We need the window of a front lamp, set in the side of a self-balancing board's painted bottom cover. x runs along the board, y outward, z up, all in mm.

The opening has corners (x, z) (141, −31), (200, −31), (198, −13) and (121, −13), rounded to radii of 14, 2, 15 and 2 in that order, and widens slightly outward. The lens goes in from behind and should lie flush with the cover, whose surface there falls from y 87 at the top edge to y 76 at the bottom on a half oval: half-width 88.1, depth 52.1, exponent 2.4.

An LED board, 60 x 17.5, centred on x 166, z −21.8, is glued to the back of the lens at y 71.7. Two posts in the cover, with upward faces at z −21, take 2.9 mm screws from above at x 121 and 207, y 74.5. Gravel and knocks reach the front. One a board, 60,000 a year.

Stones will hit it and the LEDs must shine through, so I mould it in tinted polycarbonate. It is a cup, open at the back: a 1.8 mm front that follows the cover's oval, with sides of about 1.6 mm at the rim, whose back edge takes the LED board. An even wall avoids the sink marks that a solid block up to 15 mm deep would show.

The sides start 0.1 mm inside the opening and narrow by 0.6° toward the front, so the lens pushes in from behind and also leaves its mould.

An ear, 2 mm thick, reaches out at each end to lie on its post. The screws stand across the direction in which the mould opens, and round holes would need slides. I make them slots, 3.2 mm wide and open at the back, which the core forms as it draws.

CAD program (build123d, mm):

```python
"""Right lens."""

import math
from functools import cache
from build123d import *

DRAFT = 1  # degrees, where no other is named
SKIN = [
    (0, 32, 32, 2.0, 32, 31, 0.56),
    (10, 32, 32, 2.0, 32, 31, 0.56),
    (19, 33, 33, 2.1, 32, 31, 0.57),
    (38, 40, 37, 2.2, 31, 32, 0.59),
    (57, 52, 42, 2.3, 30, 30, 0.62),
    (76, 66, 47, 2.4, 29, 24, 0.65),
    (95, 79, 51, 2.4, 28, 18, 0.68),
    (112, 87, 53, 2.4, 28, 16, 0.7),
    (128, 89, 53, 2.4, 28, 16, 0.7),
    (170, 89, 53, 2.4, 28, 16, 0.7),
    (242, 89, 53, 2.4, 28, 16, 0.7),
]
PANEL_STEP = 0.9  # the cover's surface round the lamp lies this far inside SKIN
LAMP = [(141, -31, 14), (200, -31, 2), (198, -13, 15), (121, -13, 2)]  # x, z, corner radius
LAMP_BACK, LAMP_EAR_Z = 71.7, -21
LAMP_SCREWS = [(121, 74.5), (207, 74.5)]


def slope(height, draft=DRAFT):
    return abs(height) * math.tan(math.radians(draft))


def rect(x0, x1, y0, y1, r=0):
    return [(x0, y0, r), (x1, y0, r), (x1, y1, r), (x0, y1, r)]


def outline(corners, grow=0.0, z=0.0):
    """A closed wire through corners (x, y, radius), anticlockwise, moved outward by grow."""
    points = [Vector(c[0], c[1], z) for c in corners]
    runs = []
    for k, (p, corner) in enumerate(zip(points, corners)):
        a, b = (p - points[k - 1]).normalized(), (points[(k + 1) % len(points)] - p).normalized()
        half = math.atan2(a.cross(b).Z, a.dot(b)) / 2
        out, side = Vector(a.Y + b.Y, -a.X - b.X).normalized(), math.copysign(1, half)
        p += out * (grow / math.cos(half))
        r = max(corner[2] + side * grow, 0.3) if len(corner) > 2 and corner[2] else 0
        leg = r * math.tan(abs(half))
        runs.append([p - a * leg, p - out * (side * r * (1 / math.cos(half) - 1)), p + b * leg] if r else [p])
    edges = []
    for run, following in zip(runs, runs[1:] + runs[:1]):
        edges += [Edge.make_three_point_arc(*run)] if len(run) > 1 else []
        edges.append(Edge.make_line(run[-1], following[0]))
    return Wire(edges)


def pad(corners, *levels, on=Plane.XY):
    """An outline carried through levels (height, growth): a boss, rib or pocket with its draft."""
    if len(levels) == 2 and levels[0][1] == levels[1][1]:
        (z0, grow), (z1, _) = levels
        return Solid.extrude(on * Face(outline(corners, grow, z0)), on.z_dir * (z1 - z0))
    return Solid.make_loft([on * outline(corners, grow, z) for z, grow in levels], ruled=True)


SIDE = Plane.XZ  # outlines in x and z; heights run toward -y


def skin_at(x):
    """The row of SKIN at x, on a smooth curve that never overshoots its rows."""
    rates = [[(q - p) / (b[0] - a[0]) for p, q in zip(a, b)] for a, b in zip(SKIN, SKIN[1:])]
    slopes = [rates[0], *([2 * p * q / (p + q) if p * q > 0 else 0 for p, q in zip(a, b)] for a, b in zip(rates, rates[1:])), rates[-1]]
    k = min(max(sum(row[0] <= x for row in SKIN) - 1, 0), len(SKIN) - 2)
    step = SKIN[k + 1][0] - SKIN[k][0]
    t = (x - SKIN[k][0]) / step
    return [(1 + 2 * t) * (1 - t) ** 2 * a + t * (1 - t) ** 2 * step * p + t * t * (3 - 2 * t) * b + t * t * (t - 1) * step * q
            for a, b, p, q in zip(SKIN[k], SKIN[k + 1], slopes[k], slopes[k + 1])]


def sections(inset):
    """Rows at even steps, inset square to the surface."""
    for k in range(23):
        x = SKIN[-1][0] * k / 22
        _, w, b, n, h, c, full = skin_at(x)
        across, down = (inset * math.hypot(1, skin_at(x + 0.5)[i] - skin_at(x - 0.5)[i]) for i in (1, 2))
        yield x, w - across, b - down, n, h - inset, c - inset, full


def half_oval(x, w, b, n):
    turns = [math.pi * k / 10 for k in range(11)]
    reach = [(abs(math.cos(t)) ** n + abs(math.sin(t)) ** n) ** (-1 / n) for t in turns]
    points = [Vector(x, w * r * math.cos(t), -b * r * math.sin(t)) for t, r in zip(turns, reach)]
    ways = [Vector(0, -slope(b, 2), way * b) * (math.pi / 10) for way in (-1, 1)]
    return Wire([Edge.make_spline(points, ways, parameters=list(range(11)), scale=False), Edge.make_line(points[-1], points[0])])


@cache
def belly(inset=0.0):
    """The body under the axles: half ovals that grow fuller toward the wheel."""
    return Solid.make_loft([half_oval(*row[:4]) for row in sections(inset)])


def along_y(corners, front, y0, y1, grow=0.0, draft=0.0):
    """A side outline carried from y0 out to y1 on one side, opening by the draft."""
    return pad(corners, (-front * y0, grow), (-front * y1, grow + math.copysign(slope(y1 - y0, draft), draft)), on=SIDE)


@cache
def make_right_lens():
    """A cup that lies flush with the cover, with a slotted ear at each end."""
    with BuildPart() as part:
        add(belly(PANEL_STEP) & along_y(LAMP, 1, LAMP_BACK, 95, -0.1, -0.6))
        for (x, y), root in zip(LAMP_SCREWS, (136, 195)):
            x0, x1 = sorted((root, x + math.copysign(3.5, x - root)))
            add(along_y(rect(x0, x1, LAMP_EAR_Z, LAMP_EAR_Z + 2), 1, LAMP_BACK, y + 3.2, draft=-0.6))
            add(pad(rect(x - 1.6, x + 1.6, LAMP_BACK - 3, y + 1.6, 1.5), (LAMP_EAR_Z - 1, 0), (LAMP_EAR_Z + 3, 0)), mode=Mode.SUBTRACT)
        add(belly(PANEL_STEP + 1.8) & along_y(LAMP, 1, LAMP_BACK - 1, 95, -1.7, -1.5), mode=Mode.SUBTRACT)
    return part.part


result = make_right_lens()
```
